- Job: the lower half of a clamp. It pulls a sliding pulley block down onto a 3 mm aluminium floor.
- Two M6 screws come down through the block and floor, 36 apart (datum: midway between them). They end 5.4 below the floor's underside.
- In the floor they pass through slots 6.6 wide and 14.6 long, in line with each other. The strip moves along with the block.
- Once the stage is built in, no tool or hand reaches the underside.
- The clamp has to hold the block against a 340 N pull along the slots, by friction.
- Free room under the floor: 20 deep, 30 wide, 70 long.
- Damp air. 300 a year.

Loose nuts would turn, and nobody can hold them. One strip with both threads can't turn, because each screw holds it for the other.

It is 15 x 5 flat steel bar, sawn 50 long, drilled, tapped and zinc plated. The 15 width bears 4.2 on each side of a 6.6 slot, so the soft floor isn't pulled through. The 50 length leaves 7 beyond each thread's middle.

Friction has to hold 340 N. At a coefficient of 0.15, each screw needs 340 / (2 x 0.15) = 1.1 kN. Five turns of M6 in steel carry several times that. The screws reach 5.4 below the floor, so the whole 5 thickness is used. Aluminium threads would wear sooner each time the belt is set.

The part in CadQuery (millimetres):

```python
"""Idler strip."""

import cadquery as cq

GUIDE_W = 15
STRIP_T = 5
BLOCK = 50
BLOCK_FEET = 18

strip = (
    cq.Workplane("XY")
    .rect(BLOCK, GUIDE_W)
    .extrude(-STRIP_T)
    .pushPoints([(-BLOCK_FEET, 0), (BLOCK_FEET, 0)])
    .hole(6)  # tapped M6
)

result = strip
```
